- Blank that closes one empty breaker space in a steel front plate, so that a finger can't reach the live strap 72 behind it.
- The plate is 1.5 thick plus paint. Its opening is 59 across and runs on past all nine spaces of a column, so there is an edge to hold only at the two ends of the 59.
- Spaces repeat every 25.4. Breakers in the next spaces are up to 25.2 wide and stand 2.5 in front of the plate. Another filler may also be next to it.
- Pushed in from the front by hand, with no loose parts. It comes out again from the front, with a screwdriver, when a breaker is added.
- The space behind it is empty.
- 9,000 a year.

Only two short edges of the opening can hold this part, so it has a snap at each end. It is moulded in flame-retardant polycarbonate, which is tough enough for snaps; 9,000 a year pays for a small mould.

The face is 62 long and overlaps the plate by 1.5 at each end, so the plate's edges take a push. It is 25.1 wide, which leaves 0.25 to a breaker in the next space.

Each barb catches 0.6 behind the edge, with 0.35 left for paint. A straight leg from the face to the barb would be under 2 mm long, far too stiff. So the leg goes 9 down and comes back up as a hairpin. The outer limb thickens from 1.3 at the bend to 1.8 at the barb. If it did all the bending, the strain would be about 5%, more than the 4% or so that polycarbonate takes in a single snap. But the inner limb is only 1.1 thick and gives more. The barb is 2.1 below the face and 5.8 above the bend, so if the inner limb did all the bending, the strain would be 1.5 × 1.1 × 0.6 × 5.8 / (5.8³ + 2.1³) = 2.8%. The two share it, so it stays below that.

The hairpins stand in open notches. There a screwdriver can press their free ends inward, and the mould can reach the barbs' catching faces without slides. The raised centre is hollow behind, which keeps the wall at 1.5, and at about 2 in the sloping sides.

The model, in CadQuery:

```python
"""Filler. It snaps into an empty space by a hairpin spring in the notch at each end."""

import math
import cadquery as cq

SHEET = 1.5
DRAFT = 0.6
ROOT_R = 0.8
FENCE_R = 0.4
WINDOW_W = 59
FILLER_L, FILLER_W, FILLER_PANEL, FILLER_NOTCH = 62, 25.1, (54, 20, 1.5), 7.5
FILLER_LEG, FILLER_LEG_T, FILLER_LEG_L, FILLER_BARB = 5.5, 1.1, 9, 0.7
FILLER_EDGE, FILLER_CATCH = WINDOW_W / 2 - 0.1, -SHEET - 0.35  # with room for the plate's paint


def lean(depth, draft=DRAFT):
    """What a drafted face loses over that depth."""
    return depth * math.tan(math.radians(draft))


def drafted(width, length, r, z, height, draft):
    """A moulded feature: the rounded rectangle lies at z and narrows upward."""
    return (
        cq.Workplane("XY", origin=(0, 0, z))
        .sketch()
        .rect(width, length)
        .vertices()
        .fillet(r)
        .finalize()
        .extrude(height, taper=draft)
    )


def level(x, y, z):
    """Selects the edges that lie at z within x and y of the middle."""
    return cq.selectors.BoxSelector((-x, -y, z - 0.1), (x, y, z + 0.1), boundingbox=True)


length, width, rise = FILLER_PANEL
edge, under, barb, t, foot, taper = FILLER_EDGE, FILLER_CATCH, FILLER_EDGE + FILLER_BARB, FILLER_LEG_T, -FILLER_LEG_L, lean(FILLER_LEG_L + SHEET)
root = length / 2
bend, crotch = [(root - t + taper, foot), (edge, foot)], [(edge - t - taper, foot + t), (root + taper, foot + t)]

section = (
    cq.Workplane("XZ")
    .polyline([
        (root - t, 0), *bend, (barb, under - 0.5), (barb, under), (edge, under),
        (edge - taper, SHEET), (edge - t, SHEET), *crotch, (root, 0),
    ])
    .close()
    .extrude(FILLER_LEG, both=True)
)
section = section.faces("<Z").edges("|Y").fillet(t)
section = (
    section.edges("|Y")
    .edges(cq.selectors.BoxSelector((root, -1, foot + t - 0.1), (edge - t, 1, foot + t + 0.1)))
    .fillet(FENCE_R)
)

blank = cq.Sketch().push([((root - t + barb) / 2, 0)]).rect(barb + 3 * t - root, FILLER_LEG)
lower = cq.Workplane("XY").placeSketch(blank).extrude(-foot, taper=DRAFT).mirror("XY")
upper = cq.Workplane("XY").placeSketch(blank).extrude(SHEET, taper=DRAFT)
leg = lower.union(upper).intersect(section)

filler = drafted(FILLER_L, FILLER_W, 0.8, 0, SHEET, 2).union(drafted(length, width, 3, SHEET, rise, 30))
filler = filler.faces(">Z").edges().fillet(ROOT_R + SHEET)
filler = filler.edges(level(length / 2 + 0.5, width / 2 + 0.5, SHEET)).fillet(ROOT_R / 2)
filler = filler.cut(drafted(length - 3, width - 3, 2, 0, rise, 30))
filler = filler.edges(level((length - 3) / 2, (width - 3) / 2, rise)).fillet(ROOT_R)
filler = filler.cut(
    cq.Workplane("XY")
    .pushPoints([(-FILLER_L / 2, 0), (FILLER_L / 2, 0)])
    .box(FILLER_L - length, FILLER_NOTCH, 4 * SHEET)
)
filler = filler.union(leg).union(leg.rotate((0, 0, 0), (0, 0, 1), 180))

result = filler
```
